Where each jaw leaves the gripper, a cover must hold its wiper and keep coolant out (IP67). Distances run outward from the seat on the housing; x across and y up from the jaw's axis.
- Jaw: 28 mm shaft, 8 mm stroke. Its ground surface spans 0.7 to 13.2 closed and 8.7 to 21.2 open. The part behind it fits a 27.5 mm circle.
- Wiper 28 × 34 × 4, with lips 1 and 4.7 mm from its back.
- The finger's inner face comes to 13.9.
- Seat: flat 41 mm wide, from y −17.8 (the palm plate's recess lies below) to +19.5, with a collar above and a 0.76 mm radius in the corner. M3 threads, 5.3 deep, at x ±18, y ±13.5. Two 3 mm pins at x ±18.5, y +7.5 stand 3.8 proud.
- O-ring 31 × 1.5 between cover and seat.
- 1,500 a year.

Both wiper lips must stay on ground metal at either end of the stroke, so they must lie between 8.7 and 13.2 mm. With the groove's floor at 8.1 mm they sit at 9.1 and 12.8, which leaves 0.4 mm each way. The groove is 34 mm wide and 4 mm high. A rim 1.3 mm thick, open to 31.5 mm, keeps the wiper in and brings the cover to 13.4 mm, 0.5 mm short of the finger.

The jaw's bore is 28.6 mm, so only the wiper touches the shaft. In the back a groove 1.15 mm deep squeezes the O-ring by 23% while the cover bears on metal.

I mill the cover from 7075-T6 flat bar, with bore, both seal grooves and pin holes in one set-up so that they stay concentric, then hard anodise it. The layer narrows a hole by its own thickness, so for a layer of 0.03 mm I ream the pin holes to 3.06 mm, and they finish at 3.03. The cover is 45 × 38 mm. Screw heads are sunk 3.9 mm, clear of the finger.

CAD program (build123d, mm):

```python
"""Seal cover."""

from build123d import *

JAW_H = 19
LEAD_IN = 0.3
CLEAR = {3: 3.4, 4: 4.5, 5: 5.5, 6: 6.6}  # ISO 273 medium holes
REAM_STOCK, REAM_ROOM = 0.2, 0.8  # the drilled hole under a reamed one is so much smaller and deeper
DOWEL_PLAY = 0.03
COVER_W, COVER_HIGH, COVER_T = 45, 2 * JAW_H, 13.4
COVER_CORNER, COVER_CHAMFER, COVER_BACK_CHAMFER = 2.2, 1.2, 0.3
COVER_SCREW_SPAN, COVER_BORE_D, COVER_BORE_DEPTH = (36, 27), 6, 3.9
COVER_PIN_D = 3
COVER_PIN_DEPTH = 4.2
COVER_PIN_AT = (18.5, 7.5)
COVER_RING, COVER_GROOVE_W, COVER_GROOVE_DEPTH = (31, 1.5), 2, 1.15  # the cover bears on metal, and an O-ring in its back seals it
ROUND_ROOM_D = 28.6
WIPER_D = 34
WIPER_T = 4
KEEPER_D, KEEPER_T = 31.5, 1.3  # the rim that keeps the wiper in, with both lips on the jaw's ground surface over the whole stroke
DOWN = (Align.CENTER, Align.CENTER, Align.MAX)
COVER_SCREWS = [(i * COVER_SCREW_SPAN[0] / 2, j * COVER_SCREW_SPAN[1] / 2) for i, j in ((1, 1), (-1, 1), (-1, -1), (1, -1))]
COVER_PINS = [(side * COVER_PIN_AT[0], COVER_PIN_AT[1]) for side in (-1, 1)]


def hole(d, depth, mouth=0):
    Cylinder(d / 2, depth, align=DOWN, mode=Mode.SUBTRACT)
    if mouth:
        Cone(d / 2, d / 2 + mouth, mouth, align=DOWN, mode=Mode.SUBTRACT)


def reamed(d, depth, over=0):
    hole(d - REAM_STOCK, depth + REAM_ROOM)
    hole(d + over, depth, LEAD_IN)


def cover_outline():
    with BuildSketch() as outline:
        Rectangle(COVER_W, COVER_HIGH)
        chamfer(outline.vertices(), COVER_CORNER)
    return outline.sketch


with BuildPart() as cover:
    extrude(cover_outline(), COVER_T)
    chamfer(cover.edges().group_by(Axis.Z)[-1], COVER_CHAMFER)
    chamfer(cover.edges().group_by(Axis.Z)[0], COVER_BACK_CHAMFER)
    with Locations((0, 0, COVER_T)):
        hole(KEEPER_D, KEEPER_T, LEAD_IN)
        with Locations(COVER_SCREWS):
            hole(CLEAR[3], COVER_T)
            hole(COVER_BORE_D, COVER_BORE_DEPTH)
    # O-ring groove, wiper groove, jaw bore and pin holes
    with BuildSketch():
        Circle(COVER_RING[0] / 2 + COVER_GROOVE_W)
        Circle(COVER_RING[0] / 2, mode=Mode.SUBTRACT)
    extrude(amount=COVER_GROOVE_DEPTH, mode=Mode.SUBTRACT)
    with Locations((0, 0, COVER_T - KEEPER_T)):
        hole(WIPER_D, WIPER_T)
    with Locations(Rot(180, 0, 0)):
        hole(ROUND_ROOM_D, COVER_T, LEAD_IN)
    with Locations([Pos(x, y) * Rot(180, 0, 0) for x, y in COVER_PINS]):
        reamed(COVER_PIN_D, COVER_PIN_DEPTH, DOWEL_PLAY)

result = cover.part
```
